- Closes the free end of a palletizer's arm, and backs the bracket of its belt idler.
- Datum: the arm's middle, at the tubes' underside; y across, z up.
- Arm: two tubes 50 wide and 70 high, centred at y ±155, which end on this plate.
- Idler bracket: an upright 12 mm plate along the arm, between y -130 and -118, reaching z 190. Above z 70 it runs out past this plate's edge, and a tension screw enters it from the tip.
- The belt pulls with 2,000 N toward the column, at z 165 and y -155.
- Rubber buffer, 30 mm across with an M8 stud, on the inner face at y -20, z 121. It stops a 106 kg carriage at 0.9 m/s, 43 J.
- 60 a year.

Tying the tubes, holding the bracket and carrying the buffer are all jobs for one flat plate. I cut it by laser from 10 mm S235 and weld it to the tubes.

Its lower part is 360 x 70 mm and covers both tube ends. From it an upright rises to z 190, as high as the idler bracket. It starts at y -118, exactly at the bracket's face, so the two are welded edge to face and the tension screw stays free.

That joint matters because the belt runs 31 mm to the side of the bracket's middle. Its 2,000 N twist the bracket with 62 N m, and the upright holds it straight.

The upright is 170 mm wide, which brings it past the buffer's place. The buffer's thread is tapped straight into the plate. How the plate takes a full-speed hit is still to be tested.

The model, in build123d:

```python
"""Arm tip plate."""

from functools import cache
from types import SimpleNamespace as Sizes
from build123d import *

Z = Vector(0, 0, 1)
UPWARD = (Align.CENTER, Align.MIN)
REACH_SERVO = Sizes(w=80, spigot=70, bolts=90, screw=6, flange=8, shaft=19, out=35, rotor=38, stator=70, body=125, brake=25, cap=47, plug=16, way=Z, lid=False, tail=None)
REACH_BOX = Sizes(centres=45, half=64, foot=62, top=46, w=50, flange=85, bore=25, spigot=70, bolts=85, screw=8, ratio=10, servo=REACH_SERVO)
LUG_HOLE = 20
COLUMN_W = 360
ARM_Z = 1244
TUBE_H = 70
TUBE_W = 50
TIP_T = 10
TUBE_Y = (COLUMN_W - TUBE_W) / 2
SHELF_Z = 1345
REACH_STOP_Y = -20
REACH_STOP_Z = SHELF_Z + LUG_HOLE
REACH_PULLEY_Z = SHELF_Z + REACH_BOX.half
IDLER_BRACKET_T = 12
IDLER_LOBE = 25
IDLER_REAR = TUBE_W / 2 + IDLER_BRACKET_T
UPRIGHT_W, UPRIGHT_R = 170, 8


def drill(points, d):
    """Holes right through, along z."""
    with Locations(*points):
        Cylinder(d / 2, 1000, mode=Mode.SUBTRACT)


@cache
def make_arm_tip_plate():
    """Its upright backs the idler bracket and carries the buffer.

    Drawn flat: x here is the brief's y, and y is its z. The inner face is z = 0, and the thickness runs toward the tip.
    """
    with BuildPart() as plate:
        with BuildSketch() as outline:
            Rectangle(COLUMN_W, TUBE_H, align=UPWARD)
            with Locations((IDLER_REAR - TUBE_Y + UPRIGHT_W / 2, 0)):
                Rectangle(UPRIGHT_W, REACH_PULLEY_Z + IDLER_LOBE - ARM_Z, align=UPWARD)
            fillet(outline.vertices().group_by(Axis.Y)[-1].sort_by(Axis.X)[-1], UPRIGHT_R)
        extrude(amount=TIP_T)
        drill([(REACH_STOP_Y, REACH_STOP_Z - ARM_Z)], 8)
    return plate.part


result = make_arm_tip_plate()
```
